- Holds the root end of a finger's bellows on the back of a glove.
- Datum: the bellows' axis, 12.5 mm above the cloth; y = 0 at the plate's two holes, +y toward the fingertip.
- Neck: 11.5 mm outside, from y = -1.5 forward, soft, stiffened by an insert after fitting. It goes in from the side. The first fold, 18.5 mm across, starts just past y = 3.75.
- Insert: a flange 13.4 mm across from y = -3.7 to -2.3, with a weld bead up to 0.5 mm high in front; a 7 mm tube follows behind.
- Under the 2 mm cloth, squeezed to 1.3 mm: a 1.2 mm plate with two 2.6 mm holes at y = 0, 10 mm apart, countersunk to 4.4 mm below.
- Forces along the axis: 15 N of push toward -y, 13 N of pull toward +y.
- Make 150,000 a year.

Both forces act 12.5 mm above the cloth, so the collar needs a solid wall and a firm foot. I mould it in PA6, which is tough and can be heat-staked.

The wall is 5.55 mm thick, from y = -1.8 to 3.75. The fold pushes on its front and the flange pulls on its back. Its eye is 11.6 mm, with a 10 mm side mouth through which the soft neck is squeezed. Behind the wall a room of 14.6 mm, open to the rear and to the same side, lets the flange in; an arch covers it, about 2 mm thick on the closed side and 1.6 mm at the crown, from where it runs out to an edge above the side opening.

Two moulded 2.4 mm studs pass cloth and plate, with enough length to fill the countersinks. Under suction the collar tips about its front edge: 13 x 12.5 / 3.75 = 43 N on two studs, about 5 MPa. Pockets cored from behind keep the foot from sinking.

The part in FreeCAD (millimetres):

```python
"""Root collar. The first fold pushes on its front wall, and the insert's flange pulls on it."""

import math

import FreeCAD as App
import Part
from FreeCAD import Vector

NECK_R = 5.75
SPIGOT_SHOULDER = -2.3
AXIS_HEIGHT = 12.5  # the bellows' axis above the cloth
CLIP_WIDTH = 20
CLIP_LENGTH = 7.5
CLIP_FOOT = 6
CLIP_MOUTH = 10
EYE_PLAY = 0.05
EYE_R = NECK_R + EYE_PLAY  # a neck lies unstrained in its holder, behind the narrower mouth
COLLAR_CORES = ((-9.9, 7.4, 2.4), (7.4, -6.5, 1.8))
PLATE, PLATE_SINK = (18, CLIP_LENGTH, 1.2), 0.7  # each foot is staked to a plate, which is drawn so far into the cloth
STUD_D, STUD_PITCH, STUD_HOLE, STUD_HEAD = 2.4, 10, 2.6, (4.4, 0.8)  # the head fills a countersink: across, deep
ARCH_R, ARCH_WALL = 9.5, 2.2
COLLAR_BACK, MELT_ROOM = -5.5, 0.5  # the weld's bead has this room between the insert's flange and the collar's wall
DRAFT = 1
CLOTH = 2


def loop(*curves):
    """The closed wire of curves that follow each other."""
    return Part.Wire([curve.toShape() for curve in curves])


def drafted(outline, y, depth, taper):
    """The solid from an outline at y toward -Y, which narrows with a positive taper. outline(y, grow) gives the wire, offset outward by grow."""
    grow = -depth * math.tan(math.radians(taper))
    return Part.makeLoft([outline(y, 0), outline(y - depth, grow)], True, True)


def drafted_hole(x, y, z, r, depth):
    """A round core from y toward -Y, which widens with the draft."""
    wide = r + depth * math.tan(math.radians(DRAFT))
    return Part.makeCone(r, wide, depth, Vector(x, y, z), Vector(0, -1, 0))


def spun(points):
    """The solid of revolution about Z of an outline in the XZ plane."""
    corners = [Vector(x, 0, z) for x, z in points]
    face = Part.Face(Part.makePolygon(corners + corners[:1]))
    return face.revolve(Vector(0, 0, 0), Vector(0, 0, 1), 360)


PLATE_TOP = PLATE_SINK - CLOTH - AXIS_HEIGHT


def stud_end(staked, under):
    """The outline of a stud's end; under is the plate's lower face. As moulded it stands out of that face by 1.04, with a bevelled end, which with its length in the countersink makes the volume of the head; a hot punch stakes it flush."""
    r, hole, head, deep = STUD_D / 2, STUD_HOLE / 2, STUD_HEAD[0] / 2, STUD_HEAD[1]
    tip = under + deep - deep * (hole ** 2 + hole * head + head ** 2) / (3 * r ** 2)
    return [(r, under + deep), (hole, under + deep), (head, under), (0, under)] if staked else [(r, tip + 0.2), (r - 0.3, tip - 0.1), (0, tip - 0.1)]


def studs(staked, y=0):
    """A foot's two studs, which pass cloth and plate."""
    stud = spun([(0, 0.2 - AXIS_HEIGHT), (STUD_D / 2 + 0.5, 0.2 - AXIS_HEIGHT), (STUD_D / 2 + 0.03, -AXIS_HEIGHT - 0.3), *stud_end(staked, PLATE_TOP - PLATE[2])])
    return [stud.translated(Vector(s * STUD_PITCH / 2, y, 0)) for s in (-1, 1)]


def mouth(y, grow):
    """The outline of the flared mouth, through which the neck is squeezed."""
    lip, half = CLIP_MOUTH / 2, CLIP_WIDTH / 2
    points = [Vector(x, y, z) for x, z in ((0, lip), (-3.5, lip), (-half - 1, lip + 2.5), (-half - 1, CLIP_FOOT - AXIS_HEIGHT - 0.4), (-3.5, -lip), (0, -lip))]
    normals = []
    for start, end in zip(points, points[1:] + points[:1]):
        side = end - start
        normals.append(Vector(side.z, 0, -side.x).normalize())
    corners = []
    for i, point in enumerate(points):
        before, after = normals[i - 1], normals[i]
        corners.append(point + (before + after) * (grow / (1 + before.dot(after))))
    return Part.makePolygon(corners + corners[:1])


def throat(y, depth):
    """The collar's eye and its flared mouth, through which the neck is squeezed."""
    return [drafted_hole(0, y, 0, EYE_R, depth), drafted(mouth, y, depth, -DRAFT)]


def rounded_rectangle(x, y, z, width, height, r):
    """A wire square to Y, centred on x and z."""
    a, b = width / 2, height / 2
    k = r * (1 - math.sqrt(0.5))

    def at(u, v):
        return Vector(x + u, y, z + v)

    return loop(
        Part.LineSegment(at(r - a, -b), at(a - r, -b)),
        Part.Arc(at(a - r, -b), at(a - k, k - b), at(a, r - b)),
        Part.LineSegment(at(a, r - b), at(a, b - r)),
        Part.Arc(at(a, b - r), at(a - k, b - k), at(a - r, b)),
        Part.LineSegment(at(a - r, b), at(r - a, b)),
        Part.Arc(at(r - a, b), at(k - a, b - k), at(-a, b - r)),
        Part.LineSegment(at(-a, b - r), at(-a, r - b)),
        Part.Arc(at(-a, r - b), at(k - a, k - b), at(r - a, -b)),
    )


def foot_cores(y, slot, heel, depth):
    """The cored holes that keep a foot's walls even."""
    z, width, height = slot
    cores = []
    for s in (-1, 1):
        x = s * (width + 1.3) / 2

        def outline(y, grow, x=x):
            return rounded_rectangle(x, y, z, width + 2 * grow, height + 2 * grow, 0.8 + grow)

        cores.append(drafted(outline, y, depth, -DRAFT))
    cores.append(drafted_hole(heel[0], y, heel[1], heel[2] / 2, depth))
    return cores


def arch(y, grow):
    """The outline of the collar."""
    half, r, corner = CLIP_WIDTH / 2, ARCH_R, 0.8
    lean = math.atan((half - r) / AXIS_HEIGHT)
    c, s = math.cos(lean), math.sin(lean)
    centre = -r * math.tan(lean)  # the arc is tangent to the legs
    big, small = r / c + grow, corner + grow
    foot_z = corner - AXIS_HEIGHT
    foot_x = (r / c - corner - (foot_z - centre) * s) / c
    middle = (lean - math.pi / 2) / 2
    top_x, top_z = big * c, centre + big * s
    side_x, side_z = foot_x + small * c, foot_z + small * s
    mid_x, mid_z = foot_x + small * math.cos(middle), foot_z + small * math.sin(middle)
    low = foot_z - small
    return loop(
        Part.Arc(Vector(top_x, y, top_z), Vector(0, y, centre + big), Vector(-top_x, y, top_z)),
        Part.LineSegment(Vector(-top_x, y, top_z), Vector(-side_x, y, side_z)),
        Part.Arc(Vector(-side_x, y, side_z), Vector(-mid_x, y, mid_z), Vector(-foot_x, y, low)),
        Part.LineSegment(Vector(-foot_x, y, low), Vector(foot_x, y, low)),
        Part.Arc(Vector(foot_x, y, low), Vector(mid_x, y, mid_z), Vector(side_x, y, side_z)),
        Part.LineSegment(Vector(side_x, y, side_z), Vector(top_x, y, top_z)),
    )


def flange_room(y, grow):
    """The outline of the room for the insert's flange, open toward -X."""
    r = ARCH_R - ARCH_WALL + grow
    left = -2 * ARCH_R - grow
    return loop(
        Part.Arc(Vector(0, y, -r), Vector(r, y, 0), Vector(0, y, r)),
        Part.LineSegment(Vector(0, y, r), Vector(left, y, r)),
        Part.LineSegment(Vector(left, y, r), Vector(left, y, -r)),
        Part.LineSegment(Vector(left, y, -r), Vector(0, y, -r)),
    )


staked = True  # as it sits on the glove, with the studs' heads formed; the mould is made from False, as these heads don't pass the plate's holes

front = CLIP_LENGTH / 2
part = drafted(arch, front, front - COLLAR_BACK, DRAFT)
for core in throat(front, front - COLLAR_BACK):
    part = part.cut(core)
part = part.cut(drafted(flange_room, SPIGOT_SHOULDER + MELT_ROOM, -COLLAR_BACK, -DRAFT))
for core in foot_cores(front - 2, *COLLAR_CORES, -2 * COLLAR_BACK):
    part = part.cut(core)
for pin in studs(staked):
    part = part.fuse(pin)

result = part.removeSplitter()
Part.show(result)
```
